Electronics on a spraying head sit under a nylon box that is screwed to a flat aluminium deck, and the joint between them must keep out pesticide mist and hose water. The box measures 54 x 52 mm outside, with 5 mm corner radii and 2.5 mm walls; from its centre, four 10 mm square bosses at (±20,±19) end in round feet of 8 mm diameter, which touch the deck round M4 screws and hold bosses and rim 1.2 mm above it. Two controllers stand directly on the deck for cooling and together cover 28 x 44 mm about the centre, nothing moves in service, the box is opened for repairs, and 200 are needed a year.

The feet fix the gap at 1.2 mm, so the rubber's thickness sets the squeeze. A 1.5 mm sheet is pressed by 0.3 mm, or 20 %, however hard the screws are tightened. EPDM stands water and weather; its life in the grower's chemicals needs a soak test.

It is laser-cut flat, without a mould. The outline is 53.7 x 51.7 mm, just inside the box, so no lip sticks out to be caught.

A single 29 x 46 mm window lets both controllers stand on bare metal. It leaves a strip of rubber 2.85 mm wide along the long walls, which press 2.35 mm of it, and over 12 mm at the ends. The wide ends take in the four feet through 8.3 mm holes. Each foot is thus ringed by rubber, which its boss presses over a width of at least 0.85 mm, and water that creeps along a screw should be stopped there. One piece with locating holes also goes back in the right place after a repair.

CAD program (CadQuery, mm):

```python
"""Box gasket."""

import cadquery as cq

SEAM = 0.3
FLAT_SEAL = 1.5
BOX_L = 54
BOX_W = 52
BOX_R = 5
BOX_BOLT_X = 20
BOX_BOLT_Y = 19
BOX_FOOT, BOX_WINDOW = 8, (29, 46)  # the feet limit the squeeze of the gasket


def corners(x, y):
    return [(a * x, b * y) for a in (-1, 1) for b in (-1, 1)]


window = cq.Workplane("XY").rect(*BOX_WINDOW).extrude(FLAT_SEAL).edges("|Z").fillet(1)

gasket = (
    cq.Workplane("XY")
    .rect(BOX_L - SEAM, BOX_W - SEAM)
    .extrude(FLAT_SEAL)
    .edges("|Z")
    .fillet(BOX_R)
    .cut(window)
    .faces(">Z")
    .workplane(origin=(0, 0, 0))
    .pushPoints(corners(BOX_BOLT_X, BOX_BOLT_Y))
    .hole(BOX_FOOT + SEAM)
)

result = gasket
```
